This part closes a battery controller's box, 150 mm square, and must come off only with a tool. Datum: centre of the box's back, z towards the face.

The base's wall ends at z 15, with a lip 2 high set 1.35 inside the outline. Ten barbs stand 1 mm out from its sides, 6 wide, with square ledges at z 3: x ±75 at y 64.5, 6.5 and -54.5; y 75 at x ±46; y -75 at x ±63.5. Those at y 6.5 sit in 6 × 16 windows in the base's flanges. Each ledge is only the outer 0.4 mm of its barb; behind it the underside falls towards the wall at 40°, so that a sprung hook draws the cover tight.

Two connectors pass through. One leaves at y -75: 76.2 wide, z 10.1 to 24.2, with an inner rim up to z 26.2. The other points forward at (17, 57): 39 × 9.8, 42.8 over its lugs, top at z 27.6. Its plug latches under the lugs at z 25.1 and needs 3 mm there. Shield it from sideways knocks.

A 34 × 21 label goes on the face. Nothing may pass z 35. Surroundings reach 85 °C; UL 94 V-0. We make 30,000 a year.

The two connectors pull the face in opposite directions. The forward one needs it at z 22, to leave 3.1 mm under its lugs. The lower one needs at least 26.2 + 2.5 = 28.7. So the face is low, with a hump to z 30 over the lower connector.

Injection moulding in PBT-GF30 V0 gives the springs with the shell. Each of ten arms hangs from a hood and bends 0.8 mm over its barb. With 12.15 mm of length and 1.28 mm at the root, the strain is 1.0%. A slot through each hood forms the hook on a straight pull.

Two guard walls, 9 mm high with three gussets each, flank the forward connector and end 3.4 mm above it.

The label sits in a 0.8 mm recess and hides the gate well. The wall is thickened behind it, so the section stays even. The 1.1 mm skirt laps the base's lip with 0.25 mm play and has a 0.4 mm lead-in.

CAD program (FreeCAD, mm):

```python
"""Cover."""

import math

import FreeCAD as App
import Part
from FreeCAD import Vector

WIDTH, LENGTH, CORNER = 150, 150, 5
EDGE, CREASE = 1.2, 2
THICK, WALL, RIB, ROOT_R = 22, 2.5, 1.4, 0.7
DRAFT, FINE_DRAFT = 1, 0.6
SEAM, LIP, SKIRT, PLAY, LEAD = 15, 2, 1.1, 0.25, 0.4  # lapped rim with a lead-in on both halves
HEADER_PLAY = 0.6  # round the signal header, which the board places
WELL_D, WELL_DEEP = 6, 0.4  # gate well, under the label
FLANGE_Y = 6.5
FLANGE_T = 3
HUMP_H, HUMP_FOOT, HUMP_TOP = 8, (121, 56), (107, 38.5)
LABEL_Y = 12.5
SEAT, SEAT_DEEP = (36.5, 23.5), 0.8
GUARD_L, GUARD_GAP, GUARD_T, GUARD_H = 44, 11, 2.2, 9
TOE_PITCH, TOE_L, TOE_H = 21, 6, 8.5
STIFFENER_X, STIFFENER_Y, STIFFENER_H = 100, (-8, 36), 2
TOP_LATCH_X, SIDE_LATCH_Y = 46, (64.5, FLANGE_Y, -54.5)
LOW_LATCH_X = 63.5
HOOD_Z, HOOD_OUT, HOOD_ROOT, HOOD_TIP = 18.5, 3, 12.5, 10
SLOT_W, SLOT_IN, SLOT_OUT = 7.4, 0.1, 1.5
ARM_W, ARM_IN, ARM_END, ARM_DRAFT, HOOK_LEAD = 7.2, 0.2, 0.6, 1.5, 0.6
LIFT = 0.15  # the hook rests sprung on the barb's slope, this far under the square ledge
BOARD_T = 1.6
BOARD_Z = 8.5
BOARD_TOP = BOARD_Z + BOARD_T
SENSE_AT = (17, 57)
PITCH = 2.54
COLUMNS = (4, 5, 6, 2)
BAY_SIDE = 3
BAY_H = 10.5
SHROUD = 1.8
BAY_W = [n * PITCH + 2 * BAY_SIDE for n in COLUMNS]
SIGNAL_W = sum(BAY_W) + (len(COLUMNS) + 1) * SHROUD
SIGNAL_H = BAY_H + 2 * SHROUD
SIGNAL_Y = -LENGTH / 2


def place(x, y, z=0, angle=0):
    return App.Placement(Vector(x, y, z), App.Rotation(Vector(0, 0, 1), angle))


LATCHES = [  # on the outline, with x pointing outward
    *[place(side * WIDTH / 2, y, 0, 90 - side * 90) for side in (-1, 1) for y in SIDE_LATCH_Y],
    *[place(side * TOP_LATCH_X, LENGTH / 2, 0, 90) for side in (-1, 1)],
    *[place(side * LOW_LATCH_X, -LENGTH / 2, 0, -90) for side in (-1, 1)],
]


def shrink(height, taper):
    return height * math.tan(math.radians(taper))


def profile(corners, z, inset=0):
    """A closed wire at z, set in from anticlockwise corners (x, y, radius)."""
    count = len(corners)
    points = [Vector(x, y, z) for x, y, _ in corners]
    turns = []
    for i in range(count):
        come = (points[i] - points[i - 1]).normalize()
        go = (points[(i + 1) % count] - points[i]).normalize()
        scale = 1 / (1 + come.dot(go))
        inward = Vector(-come.y - go.y, come.x + go.x, 0) * scale
        corner = points[i] + inward * inset
        if corners[i][2] > 0:
            radius = corners[i][2] - inset
            reach = radius * come.cross(go).z * scale
            middle = corner + inward * radius - Vector(inward).normalize() * radius
            turns.append([corner - come * reach, middle, corner + go * reach])
        else:
            turns.append([corner])
    edges = []
    for i, turn in enumerate(turns):
        if len(turn) == 3:
            edges.append(Part.Arc(*turn).toShape())
        edges.append(Part.LineSegment(turn[-1], turns[(i + 1) % count][0]).toShape())
    return Part.Wire(edges)


def rounded(width, length, radius, z, inset=0, y=0):
    w, l = width / 2, length / 2
    return profile(
        [(-w, y - l, radius), (w, y - l, radius), (w, y + l, radius), (-w, y + l, radius)], z, inset
    )


def outline(z, inset=0):
    return rounded(WIDTH, LENGTH, CORNER, z, inset)


def loft(first, last):
    return Part.makeLoft([first, last], True, True)


def frustum(low, high):
    """A solid between two level rectangles, each (x min, x max, y min, y max, z)."""
    ax, bx, ay, by, az = low
    cx, dx, cy, dy, cz = high
    wedge = Part.makeWedge(ax, az, -by, -dy, cx, bx, cz, -ay, -cy, dx)
    return wedge.rotated(Vector(0, 0, 0), Vector(1, 0, 0), 90)


def drafted(x_min, x_max, y_min, y_max, z, amount, taper):
    """A rectangle at z drawn up or down by amount, narrowing with the taper."""
    d = shrink(abs(amount), taper)
    start = (x_min, x_max, y_min, y_max, z)
    end = (x_min + d, x_max - d, y_min + d, y_max - d, z + amount)
    return frustum(start, end) if amount > 0 else frustum(end, start)


def gusset(reach, height):
    """A drafted triangular rib that runs out along x from a wall at x = 0."""
    return frustum(
        (-1, reach, -RIB / 2, RIB / 2, 0),
        (-1, -0.2, -0.4 * RIB, 0.4 * RIB, height),
    )


def latch_arm():
    """The hood and the arm that hangs from it, before the slot is cut."""
    half = [(-1, HOOD_ROOT / 2, 0), (1, HOOD_ROOT / 2, CREASE), (HOOD_OUT, HOOD_TIP / 2, CREASE)]
    corners = [(x, -y, r) for x, y, r in half] + half[::-1]
    hood = loft(profile(corners, SEAM, shrink(HOOD_Z - SEAM, ARM_DRAFT)), profile(corners, HOOD_Z))
    arm = drafted(-ARM_IN, HOOD_OUT, -ARM_W / 2, ARM_W / 2, HOOD_Z, ARM_END - HOOD_Z, ARM_DRAFT)
    hook = [
        e for e in arm.Edges
        if e.BoundBox.ZMax < ARM_END + PLAY and e.BoundBox.XMax < HOOD_OUT / 2
    ]
    arm = arm.makeChamfer(HOOK_LEAD, hook)
    return hood.fuse(arm).removeSplitter()


def latch_slot():
    """The slot through a hood, which ends on the hook's catching face."""
    return drafted(
        -SLOT_IN, SLOT_OUT, -SLOT_W / 2, SLOT_W / 2, FLANGE_T - LIFT, THICK + HUMP_H, -FINE_DRAFT
    )


def header_notch(z, amount):
    """The signal header's way through the lower wall, from its closed end at z."""
    half = SIGNAL_W / 2 + HEADER_PLAY
    return drafted(-half, half, SIGNAL_Y - 1.5 * WALL, SIGNAL_Y + 1.5 * WALL, z, amount, -DRAFT)


def cover_notch():
    return header_notch(BOARD_TOP + SIGNAL_H + HEADER_PLAY, -SIGNAL_H)


def cover_form(inset, edge):
    """Face and hump as a solid above the hoods, so far under the outer skin."""
    form = Part.makeBox(2 * WIDTH, 2 * LENGTH, THICK - inset, Vector(-WIDTH, -LENGTH, 0))
    levels = []
    for z, (wide, long) in ((THICK, HUMP_FOOT), (THICK + HUMP_H, HUMP_TOP)):
        half = (wide - inset) / 2
        y = -LENGTH / 2 - CORNER
        levels.append((-half, half, y, y + long + CORNER - inset / 4, z - inset))
    form = form.fuse(frustum(*levels)).removeSplitter()
    creases = [
        e for e in form.Edges
        if abs(e.CenterOfMass.x) < WIDTH / 2 and -LENGTH / 2 < e.CenterOfMass.y < 0
    ]
    form = form.makeFillet(CREASE, creases)
    form = form.common(
        loft(outline(HOOD_Z, inset), outline(HOOD_Z + THICK, inset + shrink(THICK, DRAFT)))
    )
    sides = [f for f in form.Faces if f.BoundBox.ZMin < HOOD_Z + PLAY]
    rim = [e for f in sides for e in f.Edges if e.BoundBox.ZMin > HOOD_Z + PLAY]
    return form.makeFillet(edge, rim)


skin, room, notch = cover_form(0, EDGE), cover_form(WALL, ROOT_R), cover_notch()
toe, arm, slot = gusset(TOE_L, TOE_H), latch_arm(), latch_slot()

cover = skin.fuse(loft(outline(SEAM, shrink(HOOD_Z - SEAM, DRAFT)), outline(HOOD_Z)))

# Hollow, rebate, stiffeners and the notch for the signal header
cover = cover.cut(room)
cover = cover.cut(Part.Face(outline(SEAM, WALL)).extrude(Vector(0, 0, HOOD_Z - SEAM)))
cover = cover.cut(Part.Face(outline(SEAM, SKIRT)).extrude(Vector(0, 0, LIP + PLAY)))
stiffener_z = THICK - WALL - STIFFENER_H
stiffener_l = WIDTH - 1.5 * WALL
stiffeners = [
    Part.makeBox(stiffener_l, RIB, STIFFENER_H, Vector(-stiffener_l / 2, y - RIB / 2, stiffener_z))
    for y in STIFFENER_Y
]
for side in (-1, 1):
    stiffeners.append(Part.makeBox(
        RIB, (LENGTH - 1.5 * WALL) / 2 - STIFFENER_Y[0], STIFFENER_H,
        Vector(side * STIFFENER_X / 2 - RIB / 2, STIFFENER_Y[0], stiffener_z),
    ))
cover = cover.fuse(stiffeners).removeSplitter()
cover = cover.cut(notch)

# Label seat, backed to keep the wall even
backing = (SEAT[0] + 2 * WALL, SEAT[1] + 2 * WALL, 2 * CREASE)
cover = cover.fuse(loft(
    rounded(*backing, THICK - WALL - SEAT_DEEP, SEAT_DEEP, LABEL_Y),
    rounded(*backing, THICK - WALL, 0, LABEL_Y),
)).removeSplitter()
cover = cover.cut(loft(
    rounded(*SEAT, CREASE, THICK - SEAT_DEEP, shrink(SEAT_DEEP, DRAFT), LABEL_Y),
    rounded(*SEAT, CREASE, THICK, 0, LABEL_Y),
))
cover = cover.cut(
    Part.makeCylinder(WELL_D / 2, WELL_DEEP, Vector(0, LABEL_Y, THICK - SEAT_DEEP - WELL_DEEP))
)

# Window for the sense header between two gusseted guards
sense_x, sense_y = SENSE_AT
guards = []
for side in (-1, 1):
    y = sense_y + side * (GUARD_GAP + GUARD_T) / 2
    guards.append(drafted(
        sense_x - GUARD_L / 2, sense_x + GUARD_L / 2, y - GUARD_T / 2, y + GUARD_T / 2,
        THICK, GUARD_H, DRAFT,
    ))
    for i in (-1, 0, 1):
        at = place(sense_x, sense_y, THICK, side * 90) * place(GUARD_GAP / 2 + GUARD_T, i * TOE_PITCH)
        guards.append(toe.transformed(at.toMatrix()))
cover = cover.fuse(guards).removeSplitter()
cover = cover.cut(Part.makeBox(
    GUARD_L, GUARD_GAP, WALL,
    Vector(sense_x - GUARD_L / 2, sense_y - GUARD_GAP / 2, THICK - WALL),
))

cover = cover.fuse([arm.transformed(at.toMatrix()) for at in LATCHES]).removeSplitter()
cover = cover.cut([slot.transformed(at.toMatrix()) for at in LATCHES])

# Lead-in round the skirt
cover = cover.cut(loft(outline(SEAM, SKIRT - LEAD), outline(SEAM + LEAD, SKIRT)))

result = cover.removeSplitter()
Part.show(result)
```
